This fixed core of a drone's outer-rotor motor stands on a mount with a 28 mm pilot hole and four M4 screws on a 25 mm square, which reach 7 mm into it; heights count from that face, and the arm's round 34 mm sleeve runs out under one side with its crown 0.5 mm below it. It holds a wound stator of 56 mm bore from 9 to 27 mm, with 3 mm coil ends beyond, and two 12 × 24 × 6 bearings at 1 to 7 and 24 to 30 mm, the lower one retained from below by a 16 mm disc, while a magnet ring of 88.6 mm bore turns round it from 5.5 mm up, under a closed top at 37 mm. It passes 118 N of upward thrust and 4 N m, must let in cooling air and three 3.5 mm leads side by side from below, works in rain, and is needed 600 times a year.

Stator and bearings must share one axis, so the carrier is a turned part, in 6061 aluminium for low mass and good heat flow.

A central column carries the stator on a 55.95 mm seat above a shoulder at 9 mm. Both bearing seats are 24.03 mm, which leaves room for retaining compound. Between them the bore narrows to 21 mm, and the lower bearing pushes up against that step with the thrust.

A ring-shaped hollow, 30 to 52 mm across and open at the top, parts the stator's seat from the upper bearing, so heat has to go down and round. Its floor at 12 mm stays above the four threaded holes.

The flange is 2.5 mm thick with a raised 88 mm rim, whose top stays 0.5 mm below the magnet ring. Six 11 mm openings admit air; one just passes the three leads in a row. Another lies over the arm's sleeve with a gap of only 0.5 to 1.4 mm, which leaves it about a third of its area. Twelve 2 mm holes drain the rim.

CAD program (build123d, mm):

```python
"""Stator carrier."""

from build123d import *

PITCH = {2: 0.4, 2.5: 0.45, 3: 0.5, 4: 0.7, 5: 0.8, 6: 1, 8: 1.25, 12: 1.5, 16: 1.5}  # ISO metric threads
LEAD_IN = 0.5
MOTOR_GRID, MOTOR_PILOT_D = 25, 28  # four M4 on 25 x 25
CARRIER_D, CARRIER_FLANGE, CARRIER_RIM = 88, 2.5, 5
COLUMN_D, COLUMN_H, COLUMN_WAY_D, COLUMN_STEP, COLUMN_PLAY = 56, 30, 21, 0.8, 0.05
MOAT_D, MOAT_FLOOR = (30, 52), 12  # a ring of air between the stator's seat and the upper bearing
VENT_D, VENT_R, VENTS, RIM_HOLES, RIM_HOLE_D, RIM_HOLE_Z, RIM_HOLE_L = 11, 35, 6, 12, 2, 3, 2.5
STATOR_LOW = 9
BEARING_D = 24
BEARING_W = 6
BEARING_LOW = 1
SEAT_PLAY = 0.03
DOWN = (Align.CENTER, Align.CENTER, Align.MAX)


def turned(point, angle):
    """A point of the plan, turned about the centre."""
    v = Vector(*point).rotate(Axis.Z, angle)
    return v.X, v.Y


def around(radius, count, first=0):
    return [turned((radius, 0), first + 360 * k / count) for k in range(count)]


def grid(size, centre=(0, 0)):
    return [(centre[0] + i * size[0] / 2, centre[1] + j * size[1] / 2) for i in (-1, 1) for j in (-1, 1)]


def facing(at, z, y=None):
    """A place whose z (and y) point the given ways."""
    return Plane(at, z_dir=z).location if y is None else Plane(at, x_dir=Vector(y).cross(Vector(z)), z_dir=z).location


def over(points, z):
    return [Pos(x, y, z) for x, y in points]


def under(points, z):
    return [Pos(x, y, z) * Rot(180, 0, 0) for x, y in points]


def drill(places, d, depth):
    with Locations(*places):
        Cylinder(d / 2, depth, align=DOWN, mode=Mode.SUBTRACT)


def core_d(d):
    return round(d - PITCH[d], 1)


def tap(places, d, depth):
    """Blind threads: the core hole runs two pitches further."""
    drill(places, d, depth)
    drill(places, core_d(d), depth + 2 * PITCH[d])


def spun(profile, axis="Z"):
    """A half section (radius, height) to revolve about Z or X."""
    with BuildSketch(Plane.XZ) as section:
        Polygon(*(profile if axis == "Z" else [(h, r) for r, h in profile]), align=None)
    face = section.sketch.faces()[0]
    return face if face.normal_at().Y < 0 else -face


rim, column, seat, way, pilot = CARRIER_D / 2, COLUMN_D / 2, (BEARING_D + SEAT_PLAY) / 2, COLUMN_WAY_D / 2, MOTOR_PILOT_D / 2 - 0.025
with BuildPart() as carrier:
    revolve(spun([(seat + 0.3, -2), (pilot - 0.3, -2), (pilot, -1.7), (pilot, 0), (rim - 1, 0), (rim, 1), (rim, CARRIER_RIM), (rim - 2, CARRIER_RIM),
                  (rim - 2, CARRIER_FLANGE), (column + COLUMN_STEP, CARRIER_FLANGE), (column + COLUMN_STEP, STATOR_LOW), (column - COLUMN_PLAY / 2, STATOR_LOW),
                  (column - COLUMN_PLAY / 2, COLUMN_H - LEAD_IN), (column - LEAD_IN, COLUMN_H), (seat + 0.3, COLUMN_H), (seat, COLUMN_H - 0.3),
                  (seat, COLUMN_H - BEARING_W), (way, COLUMN_H - BEARING_W), (way, BEARING_LOW + BEARING_W), (seat, BEARING_LOW + BEARING_W), (seat, -1.7)]), Axis.Z)
    with BuildSketch(Plane.XY.offset(MOAT_FLOOR)):
        Circle(MOAT_D[1] / 2)
        Circle(MOAT_D[0] / 2, mode=Mode.SUBTRACT)
    extrude(amount=COLUMN_H - MOAT_FLOOR, mode=Mode.SUBTRACT)
    drill(over(around(VENT_R, VENTS), CARRIER_FLANGE), VENT_D, CARRIER_FLANGE)
    drill([facing((x, y, RIM_HOLE_Z), (x, y, 0)) for x, y in around(rim, RIM_HOLES)], RIM_HOLE_D, RIM_HOLE_L)  # drains
    tap(under(grid((MOTOR_GRID, MOTOR_GRID)), 0), 4, 8.2)

result = carrier.part
```
